- Closes the rear of a servo motor's housing, holds the rear bearing and carries the encoder. The joint must be watertight to IP67.
- Datum: joint face z = 0, +z into the housing.
- Housing: bore 54 JS7, four M2.5 screws at (15.2, 25.5) every 90°, 2 mm dowel at (−10.8, −27), 1.6 proud.
- Winding parts stand from z 3.9 on between radius 17.7 and 23.7, and from z 4.8 on outside that.
- Bearing 26 × 8 (width +0/−0.04), rear face at about z −2.5: 128 N radial, 153 N rearward. Its retainer has three M2.5 on radius 16.6 at 60°, 180° and 300°.
- Encoder frame, 44 across, at z −2.5: three M2 on radius 19 at 0°, 120° and 240°; 1.5 mm peg on radius 19.5 at 30°.
- Cover, at z −3: four M2 at (−16, 26.4) every 90°; 1.8 mm pegs on radius 25, on the diagonals.
- M5 screws on a 70 circle pass the corners.
- 60,000 a year.

The shield has to centre the bearing on the housing bore and keep water out at the same joint. It is die-cast in A380, then turned where it fits.

A 53.98 mm spigot, 4.5 mm long, does both jobs. Its front 2.1 mm is a plain land that centres the shield before the seal enters. Behind it, a groove 52.4 mm across leaves 0.8 mm for a 1 mm O-ring, a squeeze of 20 %.

The bearing goes in from the rear against a lip. Its seat is 7.92 mm deep, so the ring stands 0.04 to 0.08 mm proud and the retainer always clamps it.

The web is 3.5 mm thick. Lugs raise it to 5 mm only where the retainer and encoder screws need thread. A recess of 44.2 mm, 0.5 mm deep, places the encoder frame. The corners are cut back to R5.7 about the M5 screws.

CAD program (CadQuery, mm):

```python
"""Rear shield."""

from math import cos, radians, sin, tan
import cadquery as cq

FRAME = 60
HOUSING_L = 55
SHIELD_T = 3
FLANGE_DRAFT = 1.5
BOSS_DRAFT = 3
STOCK = 0.4  # machining stock on the die castings
LEAD_IN = 0.4
REAR_HALF, REAR_LOBE, REAR_LOBE_R, REAR_CHANNEL_R = 29.5, 19.05, 3, 5.7  # section of shield and cover
REAR_BEARING = (10, 26, 8, 15.1, 7)
SHIELD_SCREW_AT = (15.2, 25.5)
COVER_SCREW_AT = (-16, 26.4)
DOWEL_AT = (-10.8, -27)
DOWEL_D = 2
DOWEL_PROUD = 1.6
DOWEL_PLAY = 0.2
SPIGOT_D, SPIGOT_L, SPIGOT_CHAMFER, SPIGOT_INSIDE_R = 53.98, 4.5, 0.3, 24.6  # a plain land of 2.1 centres it before the O-ring enters
GROOVE_D = 52.4
GROOVE_W = 1.35
GROOVE_Z = 1.4
HUB_R, LIP_T, LIP_D = 15, 1.2, 22.5
WEB_Z, LUG_W, LUG_H = 1, 5.6, 2.5
ENCODER_D, ENCODER_RECESS, ENCODER_PLAY = 44, 0.5, 0.2
CLAMP = 0.08  # the rear bearing, 8 +0/-0.04 wide, stands so much proud of its seat; the retainer springs by as much
RETAINER_SCREW_R = 16.6
RETAINER_ANGLE = 60
ENCODER_SCREW_R, PEG_R, PEG_D, PEG_ANGLE, PEG_HOLE_DEPTH = 19, 19.5, 1.5, 30, 1.2
COVER_PEG_R = 25
COVER_PEG_HOLE_D = 2.2
COVER_PEG_HOLE_DEPTH = 2
SHIELD_REAR = -HOUSING_L - SHIELD_T
ENCODER_Z = SHIELD_REAR + ENCODER_RECESS
REAR_BEARING_Z = ENCODER_Z - CLAMP / 2
REAR_SHOULDER_Z = REAR_BEARING_Z + REAR_BEARING[2]
CLEARANCE = {2: 2.4, 2.5: 2.9, 3: 3.4}


def slope(degrees):
    return tan(radians(degrees))


def turned(point, degrees):
    """A point in the plane, turned about the origin."""
    c, s = cos(radians(degrees)), sin(radians(degrees))
    return point[0] * c - point[1] * s, point[0] * s + point[1] * c


def around(point, count, start=0):
    """Evenly spaced places round the axis."""
    return [turned(point, start + k * 360 / count) for k in range(count)]


def revolved(points):
    """A profile of (radius, z), revolved about z."""
    return cq.Workplane("XZ").polyline(points).close().revolve(360, (0, 0, 0), (0, 1, 0))


def blind_hole(d, depth, point=140):
    """A drilled hole from z = 0 downward, with its point."""
    return revolved([(0, 0), (d / 2, 0), (d / 2, -depth), (0, -depth - d / 2 / slope(point / 2))])


def rear_hole(d, depth, at, z):
    """A drilled hole from the rear, forward from z."""
    return blind_hole(d, depth).rotate((0, 0, 0), (0, 1, 0), 180).translate((*at, z))


def body_section(half, lobe, lobe_r, channel_r):
    """The square of the body, with a channel in each corner."""
    corners = [p for k in range(4) for p in around([(half, -lobe), (half, lobe), (lobe, lobe)][0], 4)[k:k + 1]]
    corners = [
        (half, -lobe), (half, lobe), (lobe, lobe),
        (lobe, half), (-lobe, half), (-lobe, lobe),
        (-half, lobe), (-half, -lobe), (-lobe, -lobe),
        (-lobe, -half), (lobe, -half), (lobe, -lobe),
    ]
    inner = lobe + 0.1
    return (
        cq.Sketch()
        .polygon([*corners, corners[0]])
        .vertices(">X or <X or >Y or <Y")
        .fillet(lobe_r)
        .reset()
        .vertices(cq.selectors.BoxSelector((-inner, -inner, -1), (inner, inner, 1)))
        .fillet(channel_r)
        .reset()
    )


SHIELD_SCREWS, COVER_SCREWS = around(SHIELD_SCREW_AT, 4), around(COVER_SCREW_AT, 4)
RETAINER_SCREWS, ENCODER_SCREWS = around((RETAINER_SCREW_R, 0), 3, RETAINER_ANGLE), around((ENCODER_SCREW_R, 0), 3)
FRAME_PEG = turned((PEG_R, 0), PEG_ANGLE)
COVER_PEGS = around((COVER_PEG_R, 0), 4, 45)
SHIELD_SEAT_Z = REAR_SHOULDER_Z + HOUSING_L - CLAMP / 2  # the rear bearing's shoulder, from the joint face
SHIELD_HUB_Z = REAR_SHOULDER_Z + HOUSING_L + LIP_T


def shield_casting():
    """The shield as it leaves the die, which parts at its front face."""
    seat_r, lip_r, spigot_r, rear = REAR_BEARING[1] / 2 - STOCK, LIP_D / 2 - STOCK, SPIGOT_D / 2 + STOCK, -SHIELD_T - STOCK
    floor = [(SPIGOT_INSIDE_R - 0.2, WEB_Z), (HUB_R + 0.3, WEB_Z)]
    flange = (
        cq.Workplane("XY", origin=(0, 0, STOCK))
        .placeSketch(body_section(REAR_HALF, REAR_LOBE, REAR_LOBE_R, REAR_CHANNEL_R))
        .extrude(rear - STOCK, taper=FLANGE_DRAFT)
        .cut(cq.Workplane("XY").circle(spigot_r - 1).extrude(2 * SHIELD_T, both=True))
    )
    # spigot, web and bearing hub
    hub = (
        revolved([
            (seat_r + 0.1, rear), (spigot_r + 0.2, rear), (spigot_r + 0.2, STOCK), (spigot_r, SPIGOT_L + STOCK), (SPIGOT_INSIDE_R, SPIGOT_L + STOCK), *floor,
            (HUB_R, SHIELD_HUB_Z), (lip_r + 0.1, SHIELD_HUB_Z), (lip_r, SHIELD_SEAT_Z - STOCK), (seat_r - 0.35, SHIELD_SEAT_Z - STOCK),
        ])
        .edges("%CIRCLE")
        .filter(lambda e: abs(e.Center().z - WEB_Z) < 1e-4)
        .fillet(0.8)
    )
    # lugs for the threads of retainer and encoder
    lugs = (
        cq.Workplane("XY", origin=(0, 0, -0.5))
        .polarArray(ENCODER_SCREW_R - 1.5, 0, 360, 3)
        .slot2D(3 + LUG_W, LUG_W)
        .polarArray(RETAINER_SCREW_R, RETAINER_ANGLE, 360, 3)
        .circle(LUG_W / 2)
        .extrude(LUG_H + 0.5, taper=BOSS_DRAFT)
    )
    return flange.union(hub).union(lugs)


def shield_spigot():
    """Spigot and joint face, from the front: (radius, z)."""
    r = SPIGOT_D / 2
    return [(r - SPIGOT_CHAMFER, SPIGOT_L), (r, SPIGOT_L - SPIGOT_CHAMFER), (r, 0)]


def shield_bore():
    """Encoder recess, bearing seat and lip, from the rear face forward."""
    r, recess_r, recess_z = REAR_BEARING[1] / 2, (ENCODER_D + ENCODER_PLAY) / 2, ENCODER_RECESS - SHIELD_T
    return [(recess_r, -SHIELD_T), (recess_r, recess_z), (r + LEAD_IN, recess_z), (r, recess_z + LEAD_IN), (r, SHIELD_SEAT_Z), (LIP_D / 2, SHIELD_SEAT_Z), (LIP_D / 2, SHIELD_HUB_Z + 0.5)]


shield = shield_casting()

# turned faces, spigot, O-ring groove and bore
shield = shield.cut(revolved([(HUB_R + 5, SPIGOT_L), *shield_spigot(), (FRAME, 0), (FRAME, SPIGOT_L + 1), (HUB_R + 5, SPIGOT_L + 1)]))
groove = (
    cq.Workplane("XZ")
    .center(GROOVE_D / 2 + 1, GROOVE_Z)
    .rect(2, GROOVE_W)
    .revolve(360, (-GROOVE_D / 2 - 1, 0, 0), (-GROOVE_D / 2 - 1, 1, 0))
)
shield = shield.cut(groove)
shield = shield.cut(revolved([(0, -SHIELD_T - 1), (FRAME, -SHIELD_T - 1), (FRAME, -SHIELD_T), *shield_bore(), (0, SHIELD_HUB_Z + 0.5)]))

# screw holes
screw_holes = (
    cq.Workplane("XY", origin=(0, 0, -SHIELD_T))
    .pushPoints(SHIELD_SCREWS)
    .circle(CLEARANCE[2.5] / 2)
    .pushPoints(COVER_SCREWS + ENCODER_SCREWS)
    .circle(2 / 2)
    .pushPoints(RETAINER_SCREWS)
    .circle(2.5 / 2)
    .extrude(SHIELD_T + LUG_H)
)
shield = shield.cut(screw_holes)
shield = shield.cut(blind_hole(DOWEL_D + DOWEL_PLAY, DOWEL_PROUD + 0.2).translate((*DOWEL_AT, 0)))
shield = shield.cut(rear_hole(PEG_D + 0.1, PEG_HOLE_DEPTH, FRAME_PEG, ENCODER_RECESS - SHIELD_T))
for peg in COVER_PEGS:
    shield = shield.cut(rear_hole(COVER_PEG_HOLE_D, COVER_PEG_HOLE_DEPTH, peg, -SHIELD_T))

result = shield
```
